Three parts bins hang beside an operator on a sloping shelf. This arm carries the shelf from an upright post.

Origin: the post's front face, on the arm's axis; x runs outward and level.
- Post and prop are 60 x 60 mm slotted profile, two 8 mm slots a side, 30 mm apart. The post's slots take M8 button heads; 6 mm holes through the post, in line with the heads, let a 5 mm key tighten them from behind.
- The prop supports the arm from below, centred at x = 90. Two M8 button heads stand up from its end at x = 75 and 105, one in each slot line. They are tightened with a 5 mm key from above, after the arm is in place.
- The shelf bolts to the arm's outer side with M6 nuts, two rows 30 mm apart, at x = 237.5 and 777.5.
- Shelf and full bins: 190 N at x = 507, and 125 mm to one side.
- The arm may reach x = 900.
- Ten a year.

Since post, prop and shelf all work with slots 30 mm apart, the arm is the same kind of 60 x 60 mm extrusion, sawn to 830 mm. That reaches past the last shelf screws, and the nuts need no machining at all.

Beyond the prop the load bends it with 190 N x 417 mm = 79 N·m. Counting only the profile's outer lips, the section modulus is 5,340 mm³, so the stress stays near 15 MPa.

One end has its four cores tapped M8, 20 mm deep. Two opposite ones hold the screws whose heads slide into the post. Two 6 mm holes run right through the bar at 75 and 105 mm, so that a key reaches the prop's screws. They lie within the slots and cut nothing from the outer lips.

The bins also twist the arm with about 24 N·m. I would test that with the shelf full.

The model, in CadQuery:

```python
"""Shelf arm, drawn upright: z = 0 is the end at the post, z is the brief's x, and the x drawn here points down once the arm is in place."""

import cadquery as cq

BAR, HALF, SLOT_PITCH, CORE_D = 60, 30, 30, 6.8
SLOT_W, SLOT_LIP, SLOT_ROOM, SLOT_FLOOR, SLOT_DEPTH, BAR_R = 8.2, 2.2, 16.5, 9, 9, 2
END_THREAD, KEY_HOLE = 20, 6
THREAD_D = 8
SLOTS = (-SLOT_PITCH / 2, SLOT_PITCH / 2)
MAST_X = 420
MAST_FRONT = MAST_X + HALF
SHELF_ARM_L, PROP_X = 830, 540

# Two T-slots in each face, four screw cores and a cross-shaped void.
lip, floor, shoulder = HALF - SLOT_LIP, HALF - SLOT_DEPTH, HALF - SLOT_DEPTH + (SLOT_ROOM - SLOT_FLOOR) / 2
flank = [(SLOT_W / 2, HALF), (SLOT_W / 2, lip), (SLOT_ROOM / 2, lip), (SLOT_ROOM / 2, shoulder), (SLOT_FLOOR / 2, floor)]
slot = flank + [(-x, y) for x, y in flank[::-1]]
arm = [(SLOT_DEPTH, 0), (SLOT_DEPTH, floor - 1.5), (4.5, shoulder - 0.75), (4.5, lip)]
arm += [(-x, y) for x, y in arm[::-1]]

side = cq.Workplane("XY").polyline(arm).close().extrude(SHELF_ARM_L)
for middle in SLOTS:
    side = side.add(
        cq.Workplane("XY").polyline([(middle + x, y) for x, y in slot]).close().extrude(SHELF_ARM_L)
    )
side = side.combine()

bar = (
    cq.Workplane("XY")
    .rect(BAR, BAR)
    .extrude(SHELF_ARM_L)
    .edges("|Z")
    .fillet(BAR_R)
)
for angle in (0, 90, 180, 270):
    bar = bar.cut(side.rotate((0, 0, 0), (0, 0, 1), angle))

cores = cq.Workplane("XY").rarray(SLOT_PITCH, SLOT_PITCH, 2, 2)
bar = bar.cut(cores.circle(CORE_D / 2).extrude(SHELF_ARM_L))

# The cores are tapped at the post's end.
bar = bar.cut(cores.circle(THREAD_D / 2).extrude(END_THREAD))

# A key hole over each screw head of the shelf prop that lies in the arm's slots.
keys = (
    cq.Workplane("YZ", origin=(-HALF, 0, 0))
    .pushPoints([(s, PROP_X - MAST_FRONT + s) for s in SLOTS])
    .circle(KEY_HOLE / 2)
    .extrude(BAR)
)

result = bar.cut(keys)
```
